Two upright walls carry a robot arm's mounting plate above a base plate.

Neighbours, all of S235:
- base plate, 310 mm long in the wall's direction;
- top plate, 200 x 200 mm, its underside 245 mm above the base plate and centred over it;
- two cross walls that close the box, 158 mm apart inside.

Needs:
- The arm tips the top plate with up to 460 N m, the peak of its shoulder drive, in any direction, and both walls share it.
- A fitter's hand, holding a plug, must get into the box to reach the arm's lowest circuit board, which lies just above the top plate.
- The walls must stand upright without jigs of their own while the pedestal is joined.

Dry interior. The yearly need is 100.

The base plate is wider than the top, so the wall is a trapezium: 280 mm at the bottom, 186 mm at the top, 245 mm high. That spreads the foot against tipping and leaves 15 mm of base plate and 7 mm of top plate beyond each end for the welds.

A rounded window, 80 mm wide and 130 mm tall, admits the hand. Its middle is 102 mm up, and its round ends avoid sharp corners in a loaded plate.

Beside the window two posts remain, about 75 mm wide at the narrowest straight part and 155 mm apart. Half of 460 N m puts 1.5 kN in each, under 4 MPa in 6 mm plate, so the window costs no strength that matters. The plate is S235 like its neighbours and is welded to them. All its edges are laser cut. The straight bottom edge seats it on the base plate but is too thin to set it upright: 0.1 mm out of square across its 6 mm moves the top by 4 mm. The cross walls do that: both walls are clamped against their straight ends and tacked, so they need no jig of their own.

CAD program (build123d, mm):

```python
"""Pedestal side, drawn lying flat: Y runs up from the base plate's top face, Z through the wall's thickness."""

from build123d import *

WAIST_TOP = 295
TRAY_T = 10
TRAY_TOP = WAIST_TOP + TRAY_T
PEDESTAL_FOOT = (310, 305, 8)
PEDESTAL_TOP = (200, 200, 20)
PEDESTAL_WALL = 6
PEDESTAL_WINDOW = 102
FOOT_SEAT = 1
SHOULDER_Z = 822
FOOT_TO_J2 = 245
FOOT_Z = SHOULDER_Z - FOOT_TO_J2
PEDESTAL_H = FOOT_Z + FOOT_SEAT - PEDESTAL_TOP[2] - TRAY_TOP - PEDESTAL_FOOT[2]
below = PEDESTAL_FOOT[0] - 30
above = PEDESTAL_TOP[0] - 14

with BuildPart() as wall:
    with BuildSketch():
        Polygon((-below / 2, 0), (below / 2, 0), (above / 2, PEDESTAL_H), (-above / 2, PEDESTAL_H), align=None)
        with Locations((0, PEDESTAL_WINDOW)):
            SlotOverall(130, 80, rotation=90, mode=Mode.SUBTRACT)
    extrude(amount=PEDESTAL_WALL / 2, both=True)

result = wall.part
```
